Low on the robot's chest a bar shall glow when the robot is awake. It fills an opening in the painted chest panel, which is 2.5 mm thick and curved both ways like the egg-shaped body.

Seen from the front, the opening is a trapezoid centred on the robot: 93.2 mm wide at the top, 70.3 mm at the bottom and 14.6 mm high, with corners of 1.8 mm. Its lower edge is 52.2 mm above the torso's tip. White LEDs sit on a flat board about 20 mm behind the panel's outer face at mid-width.

Guests will touch the bar and cleaners will wipe it. It must not be possible to push it in or pull it out from the front, and no fixing may show. One per robot, 100 a year.

The bar must pass light without showing single LEDs, so it is printed in opal resin and left unpainted. Printing also gives the double curve without a tool. Support marks stay on the back, where nobody sees them.

The face is 92 mm wide at the top, 70 mm at the bottom and 14 mm high, which leaves 0.3 mm all round. It stands 1.5 mm forward of the panel, with its edge rounded to 0.9 mm so that a cloth does not catch.

Behind the panel a flange, 1.6 mm thick, reaches 2 mm past the bar on every side. It is bonded to the panel's back with 0.1 mm allowed for glue. The flange is larger than the opening, so the bar cannot be pulled out forward; the glue holds it against a push. Bar and flange follow the body's curve, so the glue line is even. The body is about 5.5 mm thick, which helps to spread the light.

The part in CadQuery (millimetres):

```python
"""Lower bar."""

import cadquery as cq

WALL = 2.5                              # shells
BOND = 0.1                              # glue line
EGG = [(0, 0), (23, 5), (45, 20), (70, 50), (95, 100), (109, 150), (117, 210), (120, 260), (121.5, 295), (121.5, 315), (119, 330), (113, 345)]  # half width, z
EGG_DEPTH = 0.8                         # depth over width
BAR_PROUD, BAR_EDGE_R = 1.5, 0.9
INLAY_FLANGE, INLAY_T = 2, 1.6          # flanges behind disc and bars
LOWER_BAR = [(46, 66.5), (35, 52.5)]    # right-hand corners, from the top down
BAR_CORNER_R = 1.5
KEY_Y = -40


def both_sides(points):
    """A right-hand edge and its mirror image, as one outline."""
    return [*points, *[(-x, v) for x, v in points[::-1] if x]]


def prism(by=0):
    """The bar's outline, grown by an amount, extruded toward the viewer."""
    outline = cq.Workplane("XZ", origin=(0, KEY_Y, 0)).polyline(both_sides(LOWER_BAR[::-1])).close()
    if by:
        outline = outline.offset2D(by, "intersection")
    return outline.extrude(60).edges("|Y").fillet(BAR_CORNER_R + by)


def inward(curve, share, depth):
    """The point at depth to the left of a flat curve."""
    way = curve.tangentAt(share)
    return curve.positionAt(share) + cq.Vector(-way.y, way.x) * depth


def oval_body(profile, depth, ratio, shares):
    """Ellipses lofted along a front profile, at depth under it."""
    points = [inward(profile, share, depth) for share in shares]
    ovals = [
        cq.Wire.makeEllipse(p.x, p.x * ratio, cq.Vector(0, 0, p.y), cq.Vector(0, 0, 1), cq.Vector(1, 0, 0))
        for p in points
    ]
    return cq.Workplane(obj=cq.Solid.makeLoft(ovals))


def egg(depth=0.0):
    profile = cq.Edge.makeSpline([cq.Vector(*p) for p in EGG], tangents=[cq.Vector(1, 0), cq.Vector(-0.4, 0.9)])
    widest = EGG[-4][0]
    return oval_body(profile, depth, (widest * EGG_DEPTH - depth) / (widest - depth), [0.01 + 0.99 * k / 32 for k in range(33)])


bar = (
    prism()
    .intersect(egg().translate((0, -BAR_PROUD, 0)))
    .faces("<Y").edges().fillet(BAR_EDGE_R)
)
flange = prism(INLAY_FLANGE).intersect(egg(WALL + BOND))
inside = prism(2 * INLAY_FLANGE).intersect(egg(WALL + BOND + INLAY_T))

result = bar.union(flange).cut(inside)
```
